The open mouth of our toy dinosaur shows a bare white floor; it wants a red tongue. The floor is flat and 1.3 mm thick. Measured rearward from a datum 0.8 mm behind the middle of its front edge, it has two 2.1 mm holes on the centre line at 15 and 33 mm, with a few millimetres of free depth underneath, and it ends at 40 mm.

Teeth stand round it. The front ones end 3 mm from the datum; the side ones leave a half width of 7 mm at 6.4 mm, 9 mm at 18 mm and 11 mm at 37 mm. The shut mouth leaves 5 mm of height.

It carries no load but a child's finger, which will press it and pick at its edge. There must be nothing to grip, and no paint that could be licked off. Make 60,000 a year.

Colour that can't come off means plastic coloured right through, so the tongue is a piece of its own, moulded in red ABS, which glues to the floor.

It runs from 5.5 to 38 mm and widens from a rounded tip to 10.5 mm either side, clear of the teeth. The base is 1.2 mm thick. An edge that leans inward by only 8° from upright, 0.17 mm in all, would catch a fingernail. So the edge slopes at 45°, which takes 1.2 mm off the top all round, and a nail slides up.

A flat plate would look like a label. Two rounded ridges rise along it, from 2 mm at the front to 3.2 mm near the back, and leave a furrow between them. That stays under the 5 mm of the shut mouth. If each ridge ended at 36 mm in an upright face, that would stand 2.2 mm above the base, and a finger could hook behind it. So the ridges slope down to the base over their last 4 mm.

Two 2 mm pegs, 2.5 mm long, pass through the floor's holes. They stop the tongue from turning or sliding while the glue sets. The underside is flat and everything above it faces up, so a plain two-part mould is enough.

The model, in CadQuery:

```python
"""Tongue."""

import cadquery as cq

SIDES = LEFT, RIGHT = -1, 1
DECK_AT = (-100, 94)
DECK_PEGS, PEG_D = (-90, -72), 2
TONGUE = [(-94.5, 0), (-93, 5.5), (-80, 8.5), (-62, 10.5)]


def inset(outline, by):
    """A polygon's corners, moved inward."""
    turn = sum(p[0] * q[1] - q[0] * p[1] for p, q in zip(outline, [*outline[1:], outline[0]]))
    out = []
    for before, p, after in zip([outline[-1], *outline], outline, [*outline[1:], outline[0]]):
        u = (cq.Vector(*p) - cq.Vector(*before)).normalized()
        v = (cq.Vector(*after) - cq.Vector(*p)).normalized()
        k = (by if turn > 0 else -by) / (1 + u.dot(v))
        out.append((p[0] - (u + v).y * k, p[1] + (u + v).x * k))
    return out


def loop(outline, z, round_by):
    """A closed wire through the corners, each rounded over up to round_by along both its sides."""
    corners = [cq.Vector(x, y, z) for x, y in outline]

    def near(p, q):
        return p + (q - p) * min(round_by / (q - p).Length, 0.45)

    bends = [
        (near(p, a), p, near(p, b))
        for a, p, b in zip([corners[-1], *corners], corners, [*corners[1:], corners[0]])
    ]
    edges = []
    for this, then in zip(bends, bends[1:] + bends[:1]):
        edges += [cq.Edge.makeBezier(list(this)), cq.Edge.makeLine(this[2], then[0])]
    return cq.Wire.assembleEdges(edges)


def both(half):
    """An outline that is symmetric about its first axis, from the corners on one side."""
    return [*half, *((u, -v) for u, v in reversed(half) if v)]


def rod(start, end, d, d_end):
    """A round cone from one point to another."""
    way = cq.Vector(*end) - cq.Vector(*start)
    return cq.Workplane(obj=cq.Solid.makeCone(d / 2, d_end / 2, way.Length, cq.Vector(*start), way))


outline = both([(x - DECK_AT[0], y) for x, y in TONGUE])

# takes the ridges down to the base from x = 32 to 36, so no finger hooks behind them
slope = cq.Workplane("XZ").polyline([(30, 4.2), (38, 0.2), (38, 4.2)]).close().extrude(10, both=True)

# a fingernail slides up the edge
tongue = cq.Workplane(
    obj=cq.Solid.makeLoft([loop(outline, 0, 3), loop(inset(outline, 1.2), 1.2, 3)], True)
)

for s in SIDES:
    tongue = tongue.union(rod((12, s * 2.4, 0.2), (36, s * 4, 0.4), 3.6, 6).cut(slope))
for s in SIDES:
    tongue = tongue.union(cq.Workplane("XY").sphere(1.85).translate((12, s * 2.4, 0.2)))

below = cq.Workplane("XY").box(100, 100, 10).translate((0, 0, -5))
pegs = (
    cq.Workplane("XY", origin=(0, 0, -2.5))
    .pushPoints([(x - DECK_AT[0] + 5, 0) for x in DECK_PEGS])
    .circle(PEG_D / 2)
    .extrude(3)
)

result = tongue.cut(below).union(pegs)
```
